A filter tray lies loosely in the dirt bin of a vacuum robot. Air must pass through the filter and not round the tray's edge, and the user must still lift the tray out with two fingers.

Sizes are at the tray's height, from the robot's vertical axis.
- Bin, inside: 92.0 mm to each side, front wall at 74.8 mm, rear wall on a radius of 160.4 mm.
- At the rear middle a latch housing juts in. It is 34 mm wide and begins at 146.5 mm.
- The tray's plate is 2 mm thick and ends 2.2 mm short of all these walls.
- The pressure difference is up to 2,300 Pa, with fine dust.
- Lifting the tray should take less than 10 N.
- 60,000 a year.

The gap is 2.2 mm all round, and both parts vary a little from the mould, so the seal has to be soft and wider than the gap. I cut it as one closed frame from 3 mm polyurethane foam of a soft grade, 5 kPa at 40%. One piece has no joints to leak, and a steel-rule die follows the step round the latch housing at no extra cost.

The frame is 2.95 mm wide: 2.2 mm for the gap and 0.75 mm to be squeezed, which is 25%. It is glued to the edge of the plate.

Round a path of about 520 mm, 3 mm high, even 5 kPa presses on the walls with no more than 0.52 x 0.003 x 5,000 = 8 N in all. Friction is part of that, so the tray lifts easily. The outer corners are rounded by 0.75 mm, so the foam does not bunch there.

The model, in FreeCAD:

```python
"""Tray seal."""

import math
import FreeCAD as App
import Part
from FreeCAD import Vector

WALL = 2
RIB = 2.4  # root of a tall wall, which its draft thins
DRAFT = 0.6
LEAN = math.tan(math.radians(DRAFT))
FLOOR_Z = 10
BAY_Y = 70
FOAM_T = 3
GASKET_GAP = 3.2
SEAL_SQUEEZE = 0.75
BIN_X = 93.6
BIN_R = 162
BIN_Z = 12.1
BIN_Y = BAY_Y + GASKET_GAP
TRAY_Z = 50
TRAY_GAP = 2.2
CHUTE_X = 15
CHUTE_Y = 148.5


def box(x0, x1, y0, y1, z0, z1):
    return Part.makeBox(x1 - x0, y1 - y0, z1 - z0, Vector(x0, y0, z0))


def chute(grow, z0, z1):
    return box(-CHUTE_X - grow, CHUTE_X + grow, CHUTE_Y - grow, 180, z0, z1)


def bin_section(z, gap, z0, z1):
    """A plate that fits the bin's inside at height z."""
    g = (z - FLOOR_Z) * LEAN - WALL - gap
    plate = Part.makeCylinder(BIN_R + g, z1 - z0, Vector(0, 0, z0))
    plate = plate.common(box(-BIN_X - g, BIN_X + g, BIN_Y - g, 200, z0, z1))
    return plate.cut(chute(RIB - (z - BIN_Z) * LEAN + gap, z0, z1))


z = TRAY_Z
inside = TRAY_GAP

seal = bin_section(z, -SEAL_SQUEEZE, 0, FOAM_T)
corners = [
    e for e in seal.Edges
    if e.BoundBox.ZLength > FOAM_T / 2
    and (abs(e.CenterOfMass.x) > 2 * CHUTE_X or e.CenterOfMass.y > CHUTE_Y)
]
seal = seal.makeFillet(SEAL_SQUEEZE, corners)
seal = seal.cut(bin_section(z, inside, 0, FOAM_T))

result = seal
Part.show(result)
```
